All heights are above the floor; radii and x, y are from the robot's vertical axis, with the front at −y.

- Closes the gap low on the front of a round robot, under its skirt and around the battery door. It should look like one surface with both.
- Skirt: lower edge at 80 mm, outer radius 302 mm there, growing downward at 2°.
- Door: 192 mm wide, lower edge at 40 mm; it is lifted and pulled out forward.
- Below: a steel beam with its top at 34.7 mm.
- Sides: a steel band of radius 300 to 302.3 mm ends 36° either side of the front.
- In front: a floating bumper of inner radius 308 mm, which moves in by 2.5 mm before it trips.
- Fixing: floor plate underside at 70 mm, M4 threads at x ±106, y −265.
- Carries only its own weight. Painted white to match. 50 a year.

Fifty curved covers a year with built-in lugs do not pay for a mould, so this is printed in PA12 powder and painted.

- It is a 3 mm shell that continues the skirt's 2° cone, from 35.2 to 79.5 mm high. That leaves 0.5 mm to the beam and to the skirt.
- The door's opening is cut 0.5 mm larger than the door. What remains is two cheeks joined by a strip 4.3 mm high, which keeps them in line as one piece.
- The width of 350 mm brings the ends just over 1 mm from the steel band.
- The outer radius is at most 303.6 mm, so the bumper has more than 4 mm to move and trips first.
- Two lugs, 16 mm wide and 4 mm thick, reach inward under the floor plate. Their 4.5 mm holes take M4 screws from below, which go in before the beam.

The part in FreeCAD (millimetres):

```python
"""Apron."""

import math
import FreeCAD as App
import Part
from FreeCAD import Vector

CLEAR = {2.5: 2.9, 3: 3.4, 4: 4.5, 5: 5.5, 6: 6.6, 8: 9, 10: 10.5}


def tan(degrees):
    return math.tan(math.radians(degrees))


def pair(x, y):
    return [(-x, y), (x, y)]


WALL = 3  # thickness of the shell
SEAM = 0.5
BUMPER_Z = 22
SKIRT_R, SKIRT_Z, SKIRT_TOP, SKIRT_DRAFT = 302, 80, 160, 2
DOOR_W = 192
DOOR_Z = 40
LID_Z = 192
CASTOR_H = 70
FLOOR_Z = CASTOR_H
BEAM_T = 12.7
BEAM_TOP = BUMPER_Z + BEAM_T
APRON_W, APRON_Z, APRON_SCREWS = 350, BEAM_TOP + SEAM, pair(106, -265)


def block(x, y, z):
    return Part.makeBox(x[1] - x[0], y[1] - y[0], z[1] - z[0], Vector(x[0], y[0], z[0]))


def skirt_r(z):
    return SKIRT_R - (z - SKIRT_Z) * tan(SKIRT_DRAFT)


def drum_body(inset=0, low=DOOR_Z - 15):
    return Part.makeCone(skirt_r(low) - inset, skirt_r(SKIRT_TOP) - inset, SKIRT_TOP - low, Vector(0, 0, low))


# the cavity leaves room for the screw tabs
cavity = drum_body(WALL)
for x, y in APRON_SCREWS:
    cavity = cavity.cut(block((x - 8, x + 8), (y - 30, y + 8), (FLOOR_Z - 4, FLOOR_Z)))

apron = drum_body().cut(cavity)
apron = apron.common(block((-APRON_W / 2, APRON_W / 2), (-400, -200), (APRON_Z, SKIRT_Z - SEAM)))
apron = apron.cut(block((-DOOR_W / 2 - SEAM, DOOR_W / 2 + SEAM), (-400, -200), (DOOR_Z - SEAM, LID_Z)))
for x, y in APRON_SCREWS:
    apron = apron.cut(Part.makeCylinder(CLEAR[4] / 2, 5, Vector(x, y, FLOOR_Z - 5)))

result = apron.removeSplitter()
Part.show(result)
```
